A robot's wrist swings between two fork cheeks, and this pivot supports it on the undriven side while a small shaft spins inside it at up to 8,333 rpm. From the wrist's centre outward, the wrist's bearing (30 mm bore) lies at 17.5 to 24.5 mm and its lip seal at 25 to 30 mm; the cheek has a 52 mm bore from 31.5 to 38 mm, then a recess 67 mm across out to 45 mm with M3 threads on a 60 mm circle, four at 45° and one at 0° for a screw that comes through from a cover seated at 45 mm. The inner shaft's two bearings, 8 x 16 x 5, lie at 17 to 22 and 40 to 45 mm, and a pulley turns from 47 mm; the wrist bearing must slide, it brings up to 0.9 kN, oil and coolant are about, and 3,000 are needed a year.

Two sets of bearings share one axis here, so every seat belongs in one turned piece. I take 6061-T6. The journal has about 7 mm of wall between the 30 mm outside and the 16 mm seats, ample for 0.9 kN.

The wrist bearing slides and a seal lip rubs, so the outside is hard anodised. Journal and 52 mm pilot are cut 0.07 mm small, of which the coating takes 0.05. The bore is masked, because the small bearings are pressed in and need exact seats. Between them the bore narrows to 14 mm, which gives each outer ring a shoulder.

The flange is 66 mm across and fills the recess up to 45 mm. Its four screw heads lie 3 mm deep, flush, so the cover can seat over them. A fifth plain hole lets the cover's screw through to the cheek.

CAD program (FreeCAD, mm):

```python
"""Wrist pivot."""

import FreeCAD as App
import Part
from FreeCAD import Vector

CLEAR = {3: 3.4, 4: 4.5, 5: 5.5, 6: 6.6, 8: 9, 10: 12}
PRESS = 0.02
ANODISED_FIT = 0.07
FORK_HALF = 31.5
FORK_SEAT = 38
WRIST_PCD = 60
BEVEL_BACK = 17
SHAFT_SPAN = 45
J5_D = 66
J5_BODY = 52
WRIST_BEARING = (30, 42, 7)
SHAFT_BEARING = (8, 16, 5)
Z = Vector(0, 0, 1)


def broken(profile):
    """The corners (r, z) of a turned section; a third figure at a corner is its chamfer."""
    points = []
    for before, corner, after in zip(profile[-1:] + profile[:-1], profile, profile[1:] + profile[:1]):
        here = Vector(corner[0], 0, corner[1])
        if len(corner) > 2:
            for p in (before, after):
                points.append(here + (Vector(p[0], 0, p[1]) - here).normalize() * corner[2])
        else:
            points.append(here)
    return points


def half_section(profile):
    """A turned section, ready to revolve about z."""
    points = broken(profile)
    return Part.Face(Part.makePolygon(points + points[:1]))


def flange_hole(d, bottom, angle):
    """A cylinder on the pitch circle, from the bottom of the hole to 1 mm above the flange."""
    tool = Part.makeCylinder(d / 2, SHAFT_SPAN + 1 - bottom, Vector(WRIST_PCD / 2, 0, bottom))
    return tool.rotated(Vector(0, 0, 0), Z, angle)


def journal_r(d):
    """The radius of what is hard anodised and then slides into a bore of size d."""
    return (d - ANODISED_FIT) / 2


SEAT_R = (SHAFT_BEARING[1] - PRESS / 2) / 2
SHAFT_SEATS = [(SEAT_R, SHAFT_SPAN, 0.3), (SEAT_R, SHAFT_SPAN - SHAFT_BEARING[2]), (7, SHAFT_SPAN - SHAFT_BEARING[2]),
               (7, BEVEL_BACK + SHAFT_BEARING[2]), (SEAT_R, BEVEL_BACK + SHAFT_BEARING[2]), (SEAT_R, BEVEL_BACK, 0.3)]
PIVOT_PROFILE = [(journal_r(WRIST_BEARING[0]), BEVEL_BACK, 0.8), (journal_r(WRIST_BEARING[0]), FORK_HALF + 1),
                 (journal_r(J5_BODY), FORK_HALF + 1, 0.5), (journal_r(J5_BODY), FORK_SEAT),
                 (J5_D / 2, FORK_SEAT, 0.3), (J5_D / 2, SHAFT_SPAN, 0.3), *SHAFT_SEATS]

# The seam of the turned body lies at the first screw, where the sunk head opens the rim
count = 4
start = 180 / count
section = half_section(PIVOT_PROFILE).rotated(Vector(0, 0, 0), Z, start)
piece = section.revolve(Vector(0, 0, 0), Z, 360)

# The screws lie sunk, because the tip of the side cover seats on the flange.
angles = [start + 360 * k / count for k in range(count)]
heads = [flange_hole(7, FORK_SEAT + 4, angle) for angle in angles]
screws = [flange_hole(CLEAR[3], FORK_SEAT - 1, angle) for angle in angles + [0]]
for tool in heads + screws:
    piece = piece.cut(tool)

result = piece
Part.show(result)
```
